Joins a rotary actuator's pinion shaft to its table, inside the main bearing. Datum: the lower face of the bearing's inner ring, up positive, in mm; angles from the shaft's key.

- Bearing: 30 bore, 9 wide, inner ring 35 outside.
- Shaft: 13.03 across, from −3 to +5.5. A 2 × 2 × 6 round-ended key stands to 7.5 from the axis.
- Table: reaches down to +5.8 inside the bearing. Its six M5 screws at radius 10, 30° from the key and every 60°, must clamp the inner ring. A 3 mm pin at radius 11.5, 180°, sets its angle.
- Housing: a room 43 across, with its floor at −3.7.
- Loads: 3.2 N m both ways; 197 N upward through the screws.
- 20,000 a year.

The key decides the material. If it carried all the torque alone, 3200 / 6.5 = 492 N would press on 1 × 4 mm of its side, 123 MPa. Tempered 42CrMo4 takes that, and gives the M5 threads strength in only 8.5 mm.

The part is turned from bar. Bore and bearing seat are ground in one holding, so the table runs true to the pinion. The 13 mm bore is a press fit on the shaft, with the broached keyway as the positive drive.

Below the bearing a shoulder 3 mm thick and 34.5 across carries the inner ring. It stays inside the ring's 35, clear of the shield. Above it the 30.01 mm seat ends at 5.5, 0.3 short of the table, so the screws clamp the ring and not the two parts on each other. A small groove at the shoulder lets the grinding wheel run out.

The part in CadQuery (millimetres):

```python
"""Pinion flange. Carries the main bearing and takes the table's screws and pin; z = 0 is the shaft's foot, 30 below the brief's datum, and the key lies toward +X."""

from math import cos, radians, sin
import cadquery as cq

M5 = (5, 0.8, 4.2)
edge_break, lead_in = 0.3, 0.5
slot_at_mid = 202.5  # the table's own zero, in degrees from the key; its screws and pin are set out from here
main_bore = 30
main_z = 34
foot_z = 4
shoulder_d = 34.5
table_screw_r, table_screw_count, table_screw_start = 10, 6, 7.5
dowel_d = 3
dowel_r = 11.5
dowel_angle = -22.5
dowel_depth = 5
dowel_press_d = dowel_d - 0.01
pinion_spigot_d = main_bore + 0.01
flange_t, pinion_spigot_h, relief_r = 3, 5.5, 0.5
flange_bore = 13
key_w = 2
key_floor = 5.5
key_play = 0.1
flange_top = main_z - foot_z
flange_under = flange_top - flange_t
pinion_l = flange_top + pinion_spigot_h


def polar(r, angle):
    return r * cos(radians(angle)), r * sin(radians(angle))


bore_r = flange_bore / 2
spigot_r = pinion_spigot_d / 2

flange = (
    cq.Workplane("XZ")
    .moveTo(bore_r + edge_break, flange_under)
    .lineTo(shoulder_d / 2, flange_under)
    .lineTo(shoulder_d / 2, flange_top)
    .lineTo(spigot_r, flange_top)
    # Run-out for the grinding wheel
    .threePointArc((spigot_r - relief_r, flange_top + relief_r), (spigot_r, flange_top + 2 * relief_r))
    .lineTo(spigot_r, pinion_l - lead_in)
    .lineTo(spigot_r - lead_in, pinion_l)
    .lineTo(bore_r + edge_break, pinion_l)
    .lineTo(bore_r, pinion_l - edge_break)
    .lineTo(bore_r, flange_under + edge_break)
    .close()
    .revolve(360, (0, 0), (0, 1))
)

keyway = cq.Workplane("XY").box(key_floor + key_w + key_play, key_w, pinion_l, centered=(False, True, False))
flange = flange.cut(keyway)

top = cq.Workplane("XY", origin=(0, 0, pinion_l))

# Countersunk threads for the table's screws
flange = (
    flange.copyWorkplane(top)
    .polarArray(table_screw_r, slot_at_mid + table_screw_start, 360, table_screw_count)
    .cskHole(M5[0], M5[0] + 2 * edge_break, 90)
)

# A reamed, chamfered hole for a parallel pin
flange = (
    flange.copyWorkplane(top)
    .pushPoints([polar(dowel_r, slot_at_mid + dowel_angle)])
    .cskHole(dowel_press_d, dowel_press_d + 2 * edge_break, 90, depth=dowel_depth)
)

result = flange
```
